A servo motor of 750 W lies under the sheet hood of a robot's carriage, with its tail toward the back, and its warm air has to get out there. This part closes the hood's rear end. From the carriage's datum, the hood's outer profile runs up from z = 116 mm at x = -122 and 227.5 mm to z = 203 mm, then slopes in by 76 mm on each side to a flat top at z = 281 mm. The housing's own rear wall stands directly inside and covers everything up to z = 136 mm. The motor's axis is at x = 98, z = 66 mm. Fingers must stay out. The panel bears no load; make 300 a year.

Warm air collects under the hood's top, and the housing's wall blocks the lowest 20 mm of this panel. The outlet therefore goes high, from z = 175 to 245 mm.

It consists of eleven upright slots, 5 mm wide and 70 mm long, at a pitch of 16 mm from x = -27 to 133 mm. Together they open about 3,800 mm². A finger cannot enter a 5 mm slot, and the 11 mm bars between them keep the sheet stiff. One large window would need a separate grille.

The panel is flat DC01 sheet, 1.5 mm thick, cut by laser in one pass with its slots. Its edge follows the hood's profile, with 3 mm corners to match the bends, so it can be welded round the rim and ground flush.

The model, in CadQuery:

```python
"""Hood back."""

import cadquery as cq

THIN = 1.5
LEFT = -120
RIGHT = 226
BACK = 250
HOOD_TOP = 281
HOOD_EAVE = 203
HOOD_SLOPE = 76
HOOD_HEM = 116

HOOD_LEFT, HOOD_RIGHT, HOOD_BACK = LEFT - THIN - 0.6, RIGHT + THIN, BACK + 0.6
HOOD = [(HOOD_RIGHT, HOOD_HEM), (HOOD_RIGHT, HOOD_EAVE), (HOOD_RIGHT - HOOD_SLOPE, HOOD_TOP),
        (HOOD_LEFT + HOOD_SLOPE, HOOD_TOP), (HOOD_LEFT, HOOD_EAVE), (HOOD_LEFT, HOOD_HEM)]

panel = (
    cq.Workplane("XZ", origin=(0, HOOD_BACK, 0))
    .polyline(HOOD)
    .close()
    .extrude(-THIN)
    .edges("|Y and (not <Z)")
    .fillet(2 * THIN)
)

# the motor's air outlet
outlet = (
    cq.Workplane("XZ", origin=(0, HOOD_BACK, 0))
    .pushPoints([(x, 210) for x in range(-27, 134, 16)])
    .slot2D(70, 5, 90)
    .extrude(-THIN)
)

result = panel.cut(outlet)
```
